Inside a hollow punch that cuts card discs, a sprung plunger must press each disc onto its ledge in a plastic cap. The punch has a 16 mm bore that widens to 18 mm at a shoulder; its cutting face lies 33.1 mm below that shoulder in one version and 32.1 mm in the other. At the end of the stroke the disc's top should lie 5 mm below the longer punch's face. A spring of 16 mm outside diameter pushes from above with 12 N, and the plunger retreats fully into the punch while it cuts. It makes about 4.5 million strokes a year among card dust. Yearly quantity: 144.

One plunger should suit both punches, hang from the shoulder and reach a little past the disc's seat. I turn it in one piece from 304 bar, which needs no plating that could flake into a cap.

The stem is 15.7 mm across and the head 17.5 mm. That leaves 0.15 and 0.25 mm all round, so dust doesn't wedge it. The head is 3 mm thick; it rests on the shoulder and gives the 16 mm spring a full seat. Below it, 39 mm of stem stands 5.9 mm out of the longer punch and 6.9 mm out of the shorter. The disc needs only 5 mm, so the spring is still pushed back by 0.9 mm and its whole force reaches the card. The flat face spreads 12 N, and a 0.5 mm chamfer keeps its rim from marking the disc.

The part in FreeCAD (millimetres):

```python
"""Disc pusher. It stands 5.9 out of the longer punch and 6.9 out of the shorter, gives way for the cut, and then seats the disc on the cap's ledge. Its top is z = 0."""

import FreeCAD as App
import Part
from FreeCAD import Vector

PUSHER_D, PUSHER_HEAD_D, PUSHER_HEAD, PUSHER_L = 16, 18, 3, 42


def turned(profile):
    """A body of revolution about z through the points (radius, z)."""
    points = [Vector(x, 0, z) for x, z in profile]
    face = Part.Face(Part.makePolygon(points + points[:1]))
    return face.revolve(Vector(0, 0, 0), Vector(0, 0, 1), 360)


r, head = PUSHER_D / 2 - 0.15, PUSHER_HEAD_D / 2 - 0.25
result = turned([(0, -PUSHER_L), (r - 0.5, -PUSHER_L), (r, 0.5 - PUSHER_L), (r, -PUSHER_HEAD), (head, -PUSHER_HEAD), (head, 0), (0, 0)])
Part.show(result)
```
